Drivers read the charging current from a small display inside a control box that lies outdoors. The display needs a clear cover.

- Front panel: 2.5 mm thick, with an opening of 31.3 × 16.3 mm. The cover goes in from behind and ends flush with the panel's front.
- Housing, directly behind the panel: a pocket of 36.2 × 20.6 mm, 1.2 mm deep, round a through opening of 32.2 × 17.2 mm. All openings share one centre.
- The display's face lies 3 mm behind the back of the panel.
- A push from outside must not drive the cover into the box, and it must survive drops of the box from 1.5 m onto concrete.
- Climate: −30 to +50 °C outside, up to 80 °C inside, with rain.
- Quantity: 20,000 a year.

Clear polycarbonate is tough enough for the drops and keeps its shape at 80 °C. At 20,000 a year it is injection moulded.

The front block is 31 × 16 mm, which leaves 0.15 mm a side in the panel's opening, and 2.5 mm high to end flush. Behind it a flange of 35 × 20 mm gives the adhesive a flat face on the back of the panel. The flange is 1.2 mm thick and fills the pocket's depth. It overlaps the housing's opening by 1.4 mm all round, so a push from outside goes into the housing and not into the glue.

A solid piece would be 3.7 mm thick in the middle beside a 1.2 mm flange, and would sink as it cools, which distorts the view. I hollow the back by 1.9 mm, which leaves a pane of 1.8 mm. The mould parts at the front of the flange, so its line is hidden behind the panel.

The model, in FreeCAD:

```python
"""Window."""

import math

import FreeCAD as App
import Part
from FreeCAD import Vector

DRAFT = 1
RIM_H = 14.5
RECESS_Z = 12
WINDOW_W = 31
WINDOW_H = 16
LEDGE, LEDGE_T = 2, 1.2  # flange: width beyond the front block on each side, thickness


def rectangle(w, h, z):
    x, y = w / 2, h / 2
    return Part.makePolygon([
        Vector(-x, -y, z),
        Vector(x, -y, z),
        Vector(x, y, z),
        Vector(-x, y, z),
        Vector(-x, -y, z),
    ])


def pad(w, h, z0, z1, taper=0):
    """Rectangular pad from z0 to z1, narrowing towards z1."""
    inset = abs(z1 - z0) * math.tan(math.radians(taper))
    return Part.makeLoft(
        [rectangle(w, h, z0), rectangle(w - 2 * inset, h - 2 * inset, z1)], True, True
    )


window = pad(WINDOW_W, WINDOW_H, 0, RIM_H - RECESS_Z, DRAFT)
flange = pad(WINDOW_W + 2 * LEDGE, WINDOW_H + 2 * LEDGE, 0, -LEDGE_T, DRAFT)
recess = pad(WINDOW_W - 2.5, WINDOW_H - 2.5, -LEDGE_T, 0.7, 5)

result = window.fuse(flange).removeSplitter().cut(recess).removeSplitter()
Part.show(result)
```
